- Pivot for one copper blade of a knife switch. It joins the blade to a copper post for good, and lets it swing 45° each time the switch is worked.
- The blade is 3 mm thick with a 6.15 mm bore. One face lies on the post and passes 30 A into it, so the two must stay pressed together.
- The pressure comes from a wave washer on the blade's other face, 6.4 mm bore and 12 mm outside, which works at a height of 0.8 mm.
- The post is 2.5 mm thick with a 4.1 mm hole, open to tools on both sides.
- Worst load: if a contact welds and the handle is pulled hard, about 670 N on the middle one of three such pivots.
- Indoors. 6,000 a year.

The joint must be tight in the post yet leave the blade free, with a set pressure. A shouldered rivet does that without any adjustment. Its 6 mm shoulder is 3.8 mm long: 3 mm for the blade and 0.8 mm for the wave washer. The shoulder stops on the post, so setting the tail can't squeeze the blade or flatten the washer.

The tail is 4 mm across and is set into a 6 mm head behind the post. It is the weakest section. At 670 N, acting 1.5 mm from the post, it sees 670 / 12.6 = 53 MPa in shear and 670 × 1.5 / 6.3 = 160 MPa in bending. Whether the brass stands that is to be tested.

The head, 11 mm across and 2 mm thick, covers most of the washer. Brass C260 is ductile enough to be cold headed and then set, and it doesn't rust. The rivet is tinned like the copper around it.

The part in OpenSCAD (millimetres):

```openscad
// Blade rivet.

$fn = 96;

pin_d = 6;
rivet_head = [11, 2];  // diameter, height
rivet_tail = 4;
blade_shoulder = 3.8;
post_t = 2.5;

// Cylinders in a row along z: diameter, from, to.
module turned(steps) {
    rotate_extrude()
        polygon([
            [0, steps[0][1]],
            for (s = steps) each [[s[0] / 2, s[1]], [s[0] / 2, s[2]]],
            [0, steps[len(steps) - 1][2]]
        ]);
}

shoulder = blade_shoulder;
grip = post_t;

// The tail is set: its end is spread behind the post.
tail = [
    [1.5 * rivet_tail, -grip - 1.5, -grip],
    [rivet_tail, -grip, 0]
];

turned(concat(tail, [
    [pin_d, 0, shoulder],
    [rivet_head[0], shoulder, shoulder + rivet_head[1]]
]));
```
